This housing forms both air chambers of a diaphragm pump, at up to 8.3 bar. Measured from its centre (x along the rod, y to the rear, z up), a cap clamps a diaphragm at x = ±65 with eight M8 bolts on a 176 mm circle, pulling 16.7 kN in all; the diaphragm's bead lies at radius 80. The rim of a 100 mm disc reaches in to x = 38. Rod bushes of 25 mm seat at x = ±36. A pilot sleeve, 15 to 18 mm in steps, lies along x at y 27, z 4; the main valve's, 32 to 36 mm in steps, along y at z −36. Both carry O-rings between their ports. Air enters at the rear (1/4 NPT) and leaves upward (3/8 NPT). The pilot valve and the rod's bore vent at the rear through a 1/8 NPT breather, and an M5 screw earths the housing. Legs close the main valve at y = ±57.5 with four M6 on 43 × 40 mm. We need 3,000 a year.

The body has to be pressure tight, light and full of bores, so I cast it in A356 and machine the joints. A gravity die pays at 3,000 a year and fills the thick bosses better than a pressure die; a slide forms each chamber, and outside faces have 2° of draft, save the chambers' near-flat backs, which have 1.6° at most.

The chamber wall clears the disc's rim by about 1 mm at the end of travel, which keeps wasted air small. Behind the clamping face the bosses give the M8 bolts about 16 mm of thread, two diameters, because aluminium threads strip before the bolts break. A round groove at radius 80 keys the diaphragm's bead.

Both sleeve bores grow by 1 mm at each O-ring, so a ring slides in free until it reaches its own seat and never rubs over a port. The air passages are straight drillings; three of their mouths are closed by plugs. I estimate 49 MPa at the roots of the side bosses, against about 95 MPa yield; a pressure test must confirm it.

The part in build123d (millimetres):

```python
"""Motor body."""

from math import cos, hypot, radians, sin, tan
from build123d import *

BODY_X = 65  # the body's clamping faces
RIM_R, BOLT_R, BOLTS = 99, 88, 8
DRAFT = 2
SLOPE = tan(radians(DRAFT))
M5 = (5, 0.8)
M6 = (6, 1)
M8 = (8, 1.25)
NPT_3_8 = (17.15, 1.411)  # 3/8-18 NPT exhaust
NPT_1_4 = (13.72, 1.411)  # 1/4-18 NPT air inlet
NPT_1_8, NPT_1_16 = (10.24, 0.941), (7.9, 0.941)  # 1/8-27 and 1/16-27 NPT plugs and breather
GAUGE = {NPT_3_8: 17.5, NPT_1_4: 17.5, NPT_1_8: 12, NPT_1_16: 10}  # depth at which each taper tap cuts to gauge; the 1/16 is a short-projection tap
CHAMBER_BACK = [(27.5, 0), (29, 53), (54, 69), (58, RIM_R)]
CHAMBER_ROOM = [(33.5, 0), (33.5, 49.5), (56, 58), (BODY_X, 75)]
CHAMBER_LIP_R = 6  # rounds the edge of the clamping face
BOSS_FACE = [(44, 45), (50, RIM_R - 0.5)]
BOSS_R, BLEND_R = 12, 1.5
HUMP_R, HUMP_FOOT, HUMP_ANGLE = 46, (29.5, 52), 45  # a round swell from the dish up to the top and bottom bosses
NECK_R, NECK_Z, COLLAR_R, COLLAR_X = 21, 5, 23, 23
HUB_X, BUSH_D, RECESS_X, RECESS_W, RECESS_D = 36, 25, 16, 6, 26.5
BLOCK_W, BLOCK_H, BLOCK_Y = 60, 59, 57.5
VALVE_Z = -36
LEG_BOLTS, LEG_THREAD = (43, 40), 15
MUFFLER_BOSS_R, MUFFLER_BOSS_Z = 12.5, 23
EARTH_X, EARTH_Y, EARTH_Z = -23, 40, 18  # the earth terminal; its boss is masked from the powder
PORT_PITCH, EXHAUST_Y = 17, -22
RIGHT_PORT_Y, LEFT_PORT_Y = EXHAUST_Y - PORT_PITCH, EXHAUST_Y + PORT_PITCH
PORT_D, PORT_Z, EXHAUST_D, SIGNAL_D = 10, -28, 11, 4
PILOT_Y, PILOT_Z, PILOT_HOUSE_R, PILOT_PITCH = 27, 4, 14, 11
VALVE_BORES, PILOT_BORES = (32, 33, 34, 35, 36), (15, 16, 17, 18)  # a step for each O-ring, so that none rubs over a port
STEP_PAST, STEP_RISE, STEP_ANGLE = 2, 0.5, 30
STEP_RUN = STEP_RISE / tan(radians(STEP_ANGLE))
INLET_Z, SUPPLY_Y, SUPPLY_Z, SIGNAL_Z, VENT_BOSS_Y, PLUG_BOSS_Z = 5, 41, 24, -13, 52, 24
FRONT_PLUG_Y = EXHAUST_Y - MUFFLER_BOSS_R
BUSH_HEAD_D = 32
RIM_BEAD_AT = 80
RIM_GROOVE_R = 1.5
SLEEVE_HEAD_D, SLEEVE_HEAD_Y = 39, BLOCK_Y - 2.5  # the rear leg holds the head in its counterbore
SLEEVE_SEAT_Y = SLEEVE_HEAD_Y - 0.2  # the counterbore is deeper than the head, which must not hold the leg off its gasket
SLEEVE_RINGS = list(zip([EXHAUST_Y + k * PORT_PITCH for k in (-1.5, -0.5, 0.5, 1.5)] + [50], VALVE_BORES))
PILOT_SLEEVE_RINGS = [(k * PILOT_PITCH, d) for k, d in zip((-1.5, -0.5, 0.5, 1.5), PILOT_BORES)]
SIDES = (1, -1)
RIM_BOLTS = [(BOLT_R * cos(a), BOLT_R * sin(a)) for a in (radians((k + 0.5) * 360 / BOLTS) for k in range(BOLTS))]
LEG_HOLES = [(i * LEG_BOLTS[0] / 2, k * LEG_BOLTS[1] / 2) for k in SIDES for i in SIDES]
BODY_HOLES = {
    (1, 0, 0): [("right chamber port", [(HUB_X + 5, RIGHT_PORT_Y, PORT_Z)], None, 0, [(PORT_D, 33)])],
    (-1, 0, 0): [("left chamber port", [(-HUB_X, LEFT_PORT_Y, PORT_Z)], None, 0, [(PORT_D, 28)])],
    (0, -1, 0): [("leg bolts", [(x, -BLOCK_Y, VALVE_Z + z) for x, z in LEG_HOLES], M6, LEG_THREAD, [(5, 18)]),
                 ("exhaust tapping", [(0, FRONT_PLUG_Y, 0)], NPT_1_16, GAUGE[NPT_1_16], [(6.2, 13)])],
    (0, 1, 0): [("leg bolts", [(x, BLOCK_Y, VALVE_Z + z) for x, z in LEG_HOLES], M6, LEG_THREAD, [(5, 18)]),
                ("air inlet", [(PILOT_PITCH, BLOCK_Y, INLET_Z)], NPT_1_4, GAUGE[NPT_1_4], [(11.4, 19.7), (SIGNAL_D, 27)]),
                ("pilot and rod vent", [(-PILOT_PITCH, VENT_BOSS_Y, PILOT_Z)], NPT_1_8, GAUGE[NPT_1_8], [(8.5, 14), (SIGNAL_D, 42)]),
                ("earth screw", [(EARTH_X, EARTH_Y, EARTH_Z)], M5, 11, [(4.2, 13.5)]),
                ("signal to spool", [(0, BLOCK_Y, SIGNAL_Z)], None, 0, [(SIGNAL_D, 32)])],
    (0, 0, 1): [("exhaust", [(0, EXHAUST_Y, MUFFLER_BOSS_Z)], NPT_3_8, GAUGE[NPT_3_8], [(14.7, 19.7), (EXHAUST_D, 45)]),
                ("supply", [(PILOT_PITCH, SUPPLY_Y, SUPPLY_Z)], NPT_1_8, GAUGE[NPT_1_8], [(8.5, 54)]),
                ("signal from pilot", [(0, PILOT_Y, PLUG_BOSS_Z)], NPT_1_16, GAUGE[NPT_1_16], [(6.2, 13), (SIGNAL_D, 38)])],
}
RIM_THREAD = 20  # through the cap bolts' bosses


def bore_steps(rings, mouth):
    """Where each diameter of a stepped bore ends and its lead-in begins: (z, diameter)."""
    return [(z + STEP_PAST, d) for z, d in rings[:-1]] + [(mouth - STEP_RUN, rings[-1][1])]


UP = (Align.CENTER, Align.CENTER, Align.MIN)


def outline(points, radius=0, corners=()):
    """A closed outline, the listed corners rounded."""
    with BuildSketch() as sketch:
        with BuildLine():
            Polyline(points, close=True)
        make_face()
        if corners:
            fillet([sketch.vertices().sort_by_distance((*points[k], 0))[0] for k in corners], radius)
    return sketch.sketch


def turned(points, axis=Axis.Z, radius=0, corners=()):
    """A solid of revolution from (r, z) points about z, or from (x, r) points about x."""
    with BuildPart() as part:
        with BuildSketch(Plane.XZ):
            add(outline(points, radius, corners))
        revolve(axis=axis)
    return part.part


def nose(centre, radius, root):
    """A round nose at x = centre, whose drafted flanks run back to x = root."""
    x, y = centre + radius * sin(radians(DRAFT)), radius * cos(radians(DRAFT))
    foot = y + (x - root) * SLOPE
    with BuildSketch() as sketch:
        with BuildLine():
            Polyline((x, y), (root, foot), (root, -foot), (x, -y))
            ThreePointArc((x, -y), (centre + radius, 0), (x, y))
        make_face()
    return sketch.sketch


def air_room(stock=0):
    """The inside of one air chamber, with the raised seat of the rod bush and the pilot."""
    mouth = CHAMBER_ROOM[-1][1]
    with BuildPart() as room:
        add(turned([*CHAMBER_ROOM, (BODY_X + 2, mouth + 4), (BODY_X + 2, 0)], Axis.X, 3, (1, 2)))
        with BuildSketch(Plane.YZ.offset(CHAMBER_ROOM[0][0])):
            SlotCenterPoint((PILOT_Y / 2, PILOT_Z / 2), (PILOT_Y, PILOT_Z), BUSH_HEAD_D + 5)
        extrude(amount=HUB_X + stock - CHAMBER_ROOM[0][0], taper=20, mode=Mode.SUBTRACT)
        fillet(room.faces().sort_by(Axis.X)[0].inner_wires()[0].edges(), 2)
    return room.part


def air_chamber(stock):
    """One dished end of the body, still solid, with its bolt bosses."""
    (side_y, side_z), (top_y, top_z) = RIM_BOLTS[:2]
    with BuildPart() as bosses:
        with BuildSketch(Plane.YZ.offset(BOSS_FACE[0][0] - 1)):
            ear = (top_y + 17, top_z + BOSS_R)
            add(outline([(27, 50), ear, (0, RIM_R - 3), (-ear[0], ear[1]), (-27, 50)], BOSS_R, (1, 3)))
            add(outline([(38, 48), (52, 8), (side_y + 16, side_z - 7), (side_y + 7, side_z + BOSS_R)], BOSS_R - 3, (2, 3)))
            mirror(about=Plane.YZ)
            mirror(about=Plane.XZ)
        extrude(amount=17)
        add(turned([*BOSS_FACE, *((BODY_X, r) for _, r in BOSS_FACE[::-1])], Axis.X).rotate(Axis.X, 90), mode=Mode.INTERSECT)
        fillet(bosses.faces().filter_by(GeomType.CONE).edges(), 2)
    with BuildPart() as hump:
        with Locations(Location((HUMP_FOOT[0], 0, HUMP_FOOT[1]), (0, HUMP_ANGLE, 0))):
            Cylinder(HUMP_R, 2 * HUMP_R, align=(Align.MIN, Align.CENTER, Align.CENTER))
        with Locations((HUMP_FOOT[0], 0, 30)):
            Box(20, 2 * HUMP_R, HUMP_R, align=(Align.MIN, Align.CENTER, Align.MIN), mode=Mode.INTERSECT)
        mirror(about=Plane.XY)
    with BuildPart() as chamber:
        add(turned([*CHAMBER_BACK, (BODY_X + stock, RIM_R), (BODY_X + stock, 0)], Axis.X, 2, (1, 2, 3)))
        add(hump.part)
        add(bosses.part)
        flange = chamber.faces().filter_by(GeomType.CONE).filter_by_position(Axis.X, CHAMBER_BACK[2][0], BODY_X)
        fillet([e for e in flange.edges() if e.geom_type != GeomType.CIRCLE and e.length > 8 and hypot(e.center().Y, e.center().Z) < BOLT_R + 2], BLEND_R)
    return chamber.part


def body_outside(stock=0):
    """The motor body as the two die halves form it; stock lies on the faces to be milled."""
    with BuildPart() as body:
        add(air_chamber(stock))
        with Locations((0, 0, NECK_Z)):
            add(turned([(COLLAR_X, 0), (COLLAR_X, COLLAR_R), (30, COLLAR_R), (30, 0)], Axis.X, 1.5, (1,)))
        mirror(about=Plane.YZ)
        with BuildSketch(Plane.YZ):
            with Locations((0, NECK_Z)):
                Circle(NECK_R)
            with Locations((0, PILOT_Z)):
                add(nose(PILOT_Y, PILOT_HOUSE_R, 0))  # pilot housing
        extrude(amount=30, both=True)
        with BuildSketch(Plane.YZ):
            with Locations(Location((0, PORT_Z), 180)):
                add(nose(-RIGHT_PORT_Y, PORT_D / 2 + 4.5, 0))  # wall round the right chamber's port
        extrude(amount=HUB_X + 4)
        with BuildSketch(Plane.XZ):
            with Locations((0, VALVE_Z)):
                RectangleRounded(BLOCK_W + 2 * BLOCK_Y * SLOPE, BLOCK_H + 2 * BLOCK_Y * SLOPE, 4)
        extrude(amount=BLOCK_Y + stock, both=True, taper=DRAFT)
        for x, z, radius, length in ((PILOT_PITCH, INLET_Z, 12.5, BLOCK_Y + stock), (-PILOT_PITCH, PILOT_Z, 11, VENT_BOSS_Y),
                                     (0, PILOT_Z, 9, VENT_BOSS_Y), (EARTH_X - 4, EARTH_Z - 3, 12, EARTH_Y)):
            with BuildSketch(Plane.XZ):
                with Locations(Location((x, z), 90)):
                    add(nose(0, radius, -14))
            extrude(amount=-length, taper=DRAFT)
        for x, y, radius, top in ((0, EXHAUST_Y, MUFFLER_BOSS_R, MUFFLER_BOSS_Z), (PILOT_PITCH, SUPPLY_Y, 9, SUPPLY_Z), (0, PILOT_Y, 8, PLUG_BOSS_Z)):
            with Locations(Location((x, 0), 90 if y > 0 else -90)):
                add(upright_boss(abs(y), radius, top))
    return body.part


def upright_boss(reach, radius, top):
    """A boss that stands on the valve block and runs back to the parting plane."""
    with BuildPart() as boss:
        with BuildSketch(Plane.XY.offset(-10)):
            add(nose(reach, radius, 0))
        extrude(amount=top + 15)
        split(bisect_by=Plane((reach, 0, top), z_dir=(SLOPE, 0, 1)), keep=Keep.BOTTOM)
        fillet(boss.faces().sort_by(Axis.Z)[-1].edges().sort_by(Axis.X)[1:], 1.5)
    return boss.part


def stepped_bore(rings, mouth):
    """A sleeve's bore, through the body from its wide end at z = mouth."""
    steps = [point for z, d in bore_steps(rings, mouth) for point in ((d / 2, z), (d / 2 + STEP_RISE, z + STEP_RUN))]
    return turned([(0, -BLOCK_Y), (steps[0][0], -BLOCK_Y), *steps, (0, mouth)])


def drilling(thread, thread_depth, drills):
    """A stepped hole down from z = 0, with 140 degree drill points."""
    with BuildPart() as hole:
        for d, depth in drills:
            add(turned([(0, 3), (d / 2, 3), (d / 2, -depth), (0, -depth - d / 2 * tan(radians(20)))]))
        if thread:
            add(turned([(0, 3), (thread[0] / 2, 3), (thread[0] / 2, -thread_depth), (0, -thread_depth)]))
    return hole.part


with BuildPart() as room:
    add(air_room())
    lip = [(CHAMBER_ROOM[-2][0] + 1, 0), *CHAMBER_ROOM[-2:], (BODY_X, RIM_R), (BODY_X + 2, RIM_R), (BODY_X + 2, 0)]
    add(turned(lip, Axis.X, CHAMBER_LIP_R, (2,)).split(Plane.YZ.offset(BODY_X - 2)))
    with Locations(Plane.YZ.offset(BODY_X)):
        Torus(RIM_BEAD_AT, RIM_GROOVE_R)
with BuildPart() as body:
    add(body_outside())
    add([room.part, room.part.mirror(Plane.YZ)], mode=Mode.SUBTRACT)
    with Locations([Plane((s * HUB_X, 0, 0), z_dir=(s, 0, 0)) for s in SIDES]):
        CounterSinkHole(BUSH_D / 2, BUSH_D / 2 + STEP_RISE, HUB_X, 2 * STEP_ANGLE)
    with GridLocations(2 * RECESS_X - RECESS_W, 0, 2, 1):
        Cylinder(RECESS_D / 2, RECESS_W, rotation=(0, 90, 0), mode=Mode.SUBTRACT)  # takes the bushes' barbs
    add([Plane((0, PILOT_Y, PILOT_Z), z_dir=(1, 0, 0)) * stepped_bore(PILOT_SLEEVE_RINGS, HUB_X),
         Plane((0, 0, VALVE_Z), z_dir=(0, 1, 0)) * stepped_bore(SLEEVE_RINGS, SLEEVE_SEAT_Y)], mode=Mode.SUBTRACT)
    with Locations(Plane((0, SLEEVE_SEAT_Y, VALVE_Z), z_dir=(0, 1, 0))):
        Cylinder(SLEEVE_HEAD_D / 2, BLOCK_Y - SLEEVE_SEAT_Y, align=UP, mode=Mode.SUBTRACT)
    tapped = drilling(M8, RIM_THREAD, [])
    tools = [Plane((s * BODY_X, y, z), z_dir=(s, 0, 0)) * tapped for s in SIDES for y, z in RIM_BOLTS]
    for side, holes in BODY_HOLES.items():
        for _, mouths, thread, thread_depth, drills in holes:
            tools += [Plane(mouth, z_dir=side) * drilling(thread, thread_depth, drills) for mouth in mouths]
    add(tools, mode=Mode.SUBTRACT)

result = body.part
```
